Two of the four rotors on a 76 g indoor quadcopter turn clockwise seen from above. Design their propeller. Heights are from the top of the motor cover, in mm.

- Shaft: plain, 1.0 in diameter, tip at 3.65. It passes a 4.0 hole in the cover; the motor's 3 mm bush ends at −0.85.
- Duct: 47 bore. A grille above has its underside at 5.3 near radius 22 and 7.4 near radius 7, with an 8.8 hole over the axis.
- Hover: 0.19 N at about 29,000 rpm for about 1 mN m. Full thrust: 0.32 N at about 38,000 rpm.
- The owner pushes a new one on by hand, with no screw or glue. It must be possible to tell it from the anticlockwise one.
- It will strike things.
- 400,000 a year.

PP suits a blade that hits furniture: it bends where a stiffer plastic would snap. Moulding gives the twist for nothing.

Two blades reach 22 mm, which leaves 1.5 mm to the duct. Pitch falls from 31° at the root to 13° at the tip as blade speed rises, and the chord is widest, 8.2 mm, at mid-span. Blades are 0.7 mm thick so that they fill. At 38,000 rpm a blade of about 0.07 g pulls with some 14 N on 3.4 mm² at the hub, about 4 MPa.

The bore is 0.95 mm, 0.05 mm tight on the shaft, and yields slightly as it goes on. A short stem reaches down into the cover's hole and makes the bore 4.1 mm deep. An annular core under the hub keeps its side walls near 0.9 mm, which limits sink and mass. The crown stays 1.7 mm thick, and 2.3 mm over the bore, so its top may sink slightly. One raised dot under each blade marks the clockwise hand.

The model, in build123d:

```python
"""Propeller clockwise.

z = 0 is the hub's underside, 0.45 above the top of the motor cover.
MOTOR_Z and PROP_Z are heights above the floor on which the craft stands.
"""

from functools import cache
from math import cos, radians, sin, tan
from build123d import *

UP = (Align.CENTER, Align.CENTER, Align.MIN)
DOWN = (Align.CENTER, Align.CENTER, Align.MAX)
DRAFT = 1.0
SLOPE = tan(radians(DRAFT))
LEAD_IN = 0.3
CAN_H = 20.0
SHAFT_OUT = 5.0
MOTOR_Z = 2.1
MOTOR_TOP = MOTOR_Z + CAN_H
BLADE = [(2.4, 1.8, 4.2, 31, 2.5), (6.8, 2.7, 7.0, 27, 2.2), (11.2, 3.0, 8.2, 22, 2.0), (16.6, 2.6, 6.4, 17, 1.9), (22.0, 1.5, 3.2, 13, 1.8)]
BLADE_T, CAMBER = 0.7, 0.05
HUB_D, HUB_H, HUB_EDGE, PROP_Z = 7.0, 5.5, 1.8, 23.9
PROP_BORE_D, HUB_CORE, HUB_CORE_H, HUB_STEM = 0.95, (1.4, 2.6), 3.8, 0.9  # 0.05 tight on the shaft, 4.1 deep
DOTS, DOT_D, DOT_H, DOT_PITCH = {-1: 1, 1: 2}, 1.2, 0.25, 2.4


def chord_line(row, hand):
    """Leading edge, middle and trailing edge of a blade's section, as y and z."""
    _, ahead, chord, pitch, high = row
    run, rise = (chord - BLADE_T) * cos(radians(pitch)), (chord - BLADE_T) * sin(radians(pitch))
    lead = ahead - BLADE_T / 2
    return [(hand * lead, high + rise / 2), (hand * (lead - run / 2), high + CAMBER * chord), (hand * (lead - run), high - rise / 2)]


@cache
def make_propeller(hand):
    """Two blades on a domed hub. Hand 1 turns anticlockwise from above."""
    with BuildPart() as blade:
        for row in BLADE:
            with BuildSketch(Plane.YZ.offset(row[0])):
                with BuildLine(mode=Mode.PRIVATE):
                    camber = ThreePointArc(*chord_line(row, hand))
                SlotArc(camber, BLADE_T)
        loft()
        with Locations((BLADE[1][0], *chord_line(BLADE[1], hand)[1])):
            with GridLocations(DOT_PITCH, 1, DOTS[hand], 1):
                Cylinder(DOT_D / 2, BLADE_T / 2 + 2 * DOT_H, align=DOWN)
    with BuildPart() as propeller:
        Cone(HUB_D / 2, HUB_D / 2 - HUB_H * SLOPE, HUB_H, align=UP, rotation=(0, 0, 90))
        fillet(propeller.edges().sort_by(Axis.Z)[-1], HUB_EDGE)
        with PolarLocations(0, 2):
            add(blade.part)
        inner, outer = HUB_CORE
        Cone(inner - HUB_STEM * SLOPE, inner, HUB_STEM, align=DOWN)
        with BuildSketch(Plane.XZ):
            Polygon((inner, 0), (outer, 0), (outer - 0.1, HUB_CORE_H), (inner + 0.1, HUB_CORE_H), align=None)
            depth, r = MOTOR_TOP + SHAFT_OUT - PROP_Z, PROP_BORE_D / 2
            Polygon((0, -HUB_STEM), (r + LEAD_IN, -HUB_STEM), (r, LEAD_IN - HUB_STEM), (r, depth), (0, depth), align=None)
        revolve(axis=Axis.Z, mode=Mode.SUBTRACT)
    return propeller.part


result = make_propeller(-1)
```
